A robot's upper arm turns between two cheeks. A reducer carries it on one side; this part carries it on the other and lets the leads through. Distances are in mm along the joint's axis from the arm's middle plane.

- Arm side: a ball bearing 70 × 90 × 10, already in the arm, lies from 42 to 52. The reducer alone must locate the arm sideways.
- Cheek side: a 92 bore from 54.5 to 62, then an outward face at 62 in a recess 118 across, with six M5 threads on a 104 circle.
- It goes in from outside, and must come out again with its bearing.
- Nine leads, about 15 across as a bundle, pass along the axis and bend away on both sides.
- A 4 mm setting pin must pass on the 104 circle, midway between two screws.
- The arm swings 240°. An end-stop blow puts about 20 kN on the bearing.
- 400 a year.

Everything here is round about one axis, and journal and pilot must run true to each other. So the part is turned, with both cut in one chucking.

The bore is 60 mm, which gives the leads room to bend and leaves a 5 mm wall under the 70 mm journal. That ring has an area of 1,021 mm². At 20 kN the peak shear is about 2 × 20,000 / 1,021 = 39 MPa, which 7075-T6 carries easily at low weight.

The shoulder behind the bearing starts at 52.5 mm, half a millimetre clear of the inner ring, so the arm is never pinched between this part and the reducer. A pilot 7.5 mm long centres the part in the cheek, and a 116 × 5 mm flange takes the six screws.

The journal slides into the inner ring with 0.02 mm of play, while the outer ring is pressed into the arm. So the inner ring is bonded to the journal with retaining compound; without it the bearing would stay behind in the arm. The reducer must already hold the arm, and the six screws must be tight before the compound sets; the ring is then bonded where the reducer has put it, and doesn't push the arm sideways. Two M5 threads in the flange take jacking screws that draw it out with its bearing. A third M5 thread lets the setting pin through and is plugged afterwards. Both ends of the bore are bevelled where the leads bend.

The part in FreeCAD (millimetres):

```python
"""Shoulder trunnion."""

import math
import FreeCAD as App
import Part
from FreeCAD import Vector

PZ = Vector(0, 0, 1)


def polar(radius, angle):
    return (radius * math.cos(math.radians(angle)), radius * math.sin(math.radians(angle)))


def bolt_circle(d, count):
    return [polar(d / 2, (k + 0.5) * 360 / count) for k in range(count)]


LEAD_IN = 0.5
SLIP = 0.04  # play of an h7 pilot
CLEARANCE = {3: 3.4, 4: 4.5, 5: 5.5, 6: 6.6, 8: 9}
PLUG = (5, 4)  # a set screw that shuts a way for grease or a setting pin
SHAFT_PLAY = 0.02
ZERO_PIN_ANGLE = 60
GAP_HALF = 54.5
TRUNNION_SEAT = 62
TRUNNION = {"journal": 70, "width": 10, "pilot": 92, "flange": 116, "circle": 104, "screw": 5, "bore": 60}
TRUNNION_FLANGE, TRUNNION_SCREWS, BEARING_AT = 5, 6, 52
BEARING_FLOAT = 0.5  # the inner ring stays clear of its shoulder, so that the reducer's bearing alone sets the link sideways


def turned(profile):
    """A profile of (radius, height) revolved about Z."""
    points = [Vector(r, 0, z) for r, z in profile]
    face = Part.Face(Part.makePolygon(points + points[:1]))
    return face.revolve(Vector(0, 0, 0), PZ, 360)


def drill(spots, z, d, depth, above=1):
    """Cylinders to cut down from height z at each spot."""
    return [Part.makeCylinder(d / 2, depth + above, Vector(x, y, z - depth), PZ) for x, y in spots]


def trunnion_spots():
    return bolt_circle(TRUNNION["circle"], TRUNNION_SCREWS)


def jack_spots():
    """Two threads by which a trunnion is drawn out with its bearing."""
    return [(side * TRUNNION["circle"] / 2, 0) for side in (1, -1)]


def zero_spot():
    """The setting pin's place in the cheek; the upper arm stands upright at its zero."""
    return [polar(TRUNNION["circle"] / 2, ZERO_PIN_ANGLE)]


def trunnion_profile():
    t, c, top = TRUNNION, LEAD_IN, TRUNNION_SEAT + TRUNNION_FLANGE
    journal, pilot, end = (t["journal"] - SHAFT_PLAY) / 2, (t["pilot"] - SLIP) / 2, BEARING_AT - t["width"]
    flange, bore = t["flange"] / 2, t["bore"] / 2
    outside = [(journal - c, end), (journal, end + c), (journal, BEARING_AT + BEARING_FLOAT),
               (journal + 2, BEARING_AT + BEARING_FLOAT), (journal + 2, GAP_HALF),
               (pilot - c, GAP_HALF), (pilot, GAP_HALF + c), (pilot, TRUNNION_SEAT),
               (flange, TRUNNION_SEAT), (flange, top - c), (flange - c, top)]
    return outside + [(bore + 3, top), (bore, top - 3), (bore, end + 2), (bore + 2, end)]


top = TRUNNION_SEAT + TRUNNION_FLANGE
depth = TRUNNION_FLANGE + 0.1

trunnion = turned(trunnion_profile())
holes = drill(trunnion_spots(), top, CLEARANCE[TRUNNION["screw"]], depth)
holes += drill(jack_spots(), top, TRUNNION["screw"], depth)
holes += drill(zero_spot(), top, PLUG[0], depth)

result = trunnion.cut(holes)
Part.show(result)
```
